Where a quadcopter's guard ring crosses one of its upright hoops, something must tie the two together.

Radii are from the craft's axis; z = 0 is the ring's middle.
- The hoop is a flat strip, 2 mm thick and 6 wide, standing in a radial plane. Its nose has a centreline radius of 25 mm, centred at radius 178.1 and z = −1. It has M2 clearance holes at radius 202.3, z = ±5.8.
- Two lengths of ring, 2 mm thick, end beside the hoop in 6.4 mm eyes. Their upright M2 holes are at radius 202.3, 8 mm to each side of the hoop's plane.
- Propeller tips sweep out to radius 192, at about z = −1. Keep 5 mm away from them.
- A bump can bring 52 N in through one ring length.
- The place is wet and dirty, and 100 are needed each year.

Two flat strips meet here at right angles, so the clip is two crossed slots. It saddles the hoop's nose from inside, with 2.4 mm cheeks on both sides and a 1.6 mm back that stays about 6.5 mm from the blades. Two M2 bolts through the hoop stop it sliding round the curve.

Above and below the ring are ears 2.2 mm thick and 22.6 mm wide. They hold each eye from both sides, and sloping ribs tie them to the cheeks. Both slots are 2.3 mm wide for 2 mm strips, which allows for printing.

I print it solid in PETG, on its back, so that both slots open upward. The back is hollow and the ears start 3 mm above the bed, so both need support under them. Nut pockets 1 mm deep keep the M2 nuts from turning, so one driver does the job.

CAD program (build123d, mm):

```python
"""Ring clip. Saddles the hoop's nose from inside; x is the distance from the craft's axis, z = 0 the ring's middle."""

import math
from build123d import *

M2_CLEAR = 2.4
NUT_POCKET, NUT_SUNK = 4.2, 1  # for M2 nuts: across flats, and depth
LEAD_IN, PRINT_PLAY = 0.4, 0.3
HOOP_T, HOOP_W = 2, 6
HOOP_START, HOOP_HEADING = (27, 169.6), -3.5
HOOP_ARCS = ((750, 11.5), (66, 14), (25, 116), (135, 33.5), (1950, 1.5))
RING_Z = 118.5
RING_T = 2
RING_BOLT_R, RING_BOLT_SIDE = 202.3, 8
CLIP_H, CLIP_CHEEK, CLIP_BACK, CLIP_PLAY, CLIP_BOLT_Z = 20, 2.4, 1.6, PRINT_PLAY, 5.8
CLIP_W = HOOP_T + CLIP_PLAY + 2 * CLIP_CHEEK
CLIP_EAR_T, CLIP_EAR_R, CLIP_EAR_SPAN, CLIP_RIB = 2.2, (198.2, 205.6), 22.6, 1.4


def polar(r, angle):
    return Vector(r, 0).rotate(Axis.Z, angle)


def hoop_station(s, out=0):
    """The point s along the hoop's centre line, and out from it."""
    point, heading = Vector(HOOP_START), HOOP_HEADING
    for radius, turn in HOOP_ARCS:
        step = min(turn, math.degrees(s / radius))
        point += polar(radius, heading - 90) + polar(radius, heading - step + 90)
        heading, s = heading - step, s - math.radians(step) * radius
    return point + polar(out, heading + 90)


HOOP_JOINTS = [sum(r * math.radians(a) for r, a in HOOP_ARCS[:k]) for k in range(len(HOOP_ARCS) + 1)]
HOOP_NOSE_R = HOOP_ARCS[2][0]
HOOP_NOSE = hoop_station(HOOP_JOINTS[2], -HOOP_NOSE_R)  # centre of the hoop's tightest arc
CLIP_BOLTS = [(RING_BOLT_R, RING_Z + side * CLIP_BOLT_Z) for side in (1, -1)]

centre = (HOOP_NOSE.X, HOOP_NOSE.Y - RING_Z)
seat = HOOP_NOSE_R - HOOP_W / 2 - CLIP_PLAY / 2
gap = (RING_T + CLIP_PLAY) / 2
inner, outer = CLIP_EAR_R
with BuildPart() as clip:
    with BuildSketch(Plane.XZ):
        with Locations(centre):
            Circle(HOOP_NOSE_R + HOOP_W / 2)
            Circle(seat - CLIP_BACK, mode=Mode.SUBTRACT)
        with Locations((RING_BOLT_R, 0)):
            Rectangle(CLIP_H, CLIP_H, mode=Mode.INTERSECT)
    extrude(amount=CLIP_W / 2, both=True)
    with BuildSketch(Plane.XY.offset(gap), Plane.XY.offset(-gap - CLIP_EAR_T)):
        with Locations(((inner + outer) / 2, 0)):
            RectangleRounded(outer - inner, CLIP_EAR_SPAN, 1)
    ears = extrude(amount=CLIP_EAR_T, mode=Mode.PRIVATE)
    for ear in ears.solids():
        add(ear.chamfer(LEAD_IN, None, ear.edges().filter_by(lambda e: abs(e.center().Z) < gap + 0.1)))
    with BuildSketch(Plane.YZ.offset(inner)):
        for side in (1, -1):
            foot, tip = side * (gap + CLIP_EAR_T), side * (CLIP_H / 2 - 0.5)
            Polygon(*[(1 - CLIP_EAR_SPAN / 2, foot), (CLIP_EAR_SPAN / 2 - 1, foot), (CLIP_W / 2, tip), (-CLIP_W / 2, tip)][::side], align=None)
    extrude(amount=CLIP_RIB)
    with BuildSketch(Plane.XZ):
        with Locations(centre):
            Circle(2 * HOOP_NOSE_R)
            Circle(seat, mode=Mode.SUBTRACT)
    extrude(amount=(HOOP_T + CLIP_PLAY) / 2, both=True, mode=Mode.SUBTRACT)
    with Locations(*(Pos(r, 0, z - RING_Z) * Rot(90, 0, 0) for r, z in CLIP_BOLTS)):
        Cylinder(M2_CLEAR / 2, CLIP_W, mode=Mode.SUBTRACT)
    with Locations((RING_BOLT_R, RING_BOLT_SIDE), (RING_BOLT_R, -RING_BOLT_SIDE)):
        Cylinder(M2_CLEAR / 2, 2 * (gap + CLIP_EAR_T), mode=Mode.SUBTRACT)
    cheeks = (Plane((r, side * CLIP_W / 2, z - RING_Z), x_dir=(0, 0, 1), z_dir=(0, side, 0)) for r, z in CLIP_BOLTS for side in (-1, 1))
    under = (Plane((RING_BOLT_R, side * RING_BOLT_SIDE, -gap - CLIP_EAR_T), x_dir=(0, 1, 0), z_dir=(0, 0, -1)) for side in (-1, 1))
    with BuildSketch(*cheeks, *under):
        RegularPolygon(NUT_POCKET / 2, 6, major_radius=False)
    extrude(amount=-NUT_SUNK, mode=Mode.SUBTRACT)

result = clip.part
```
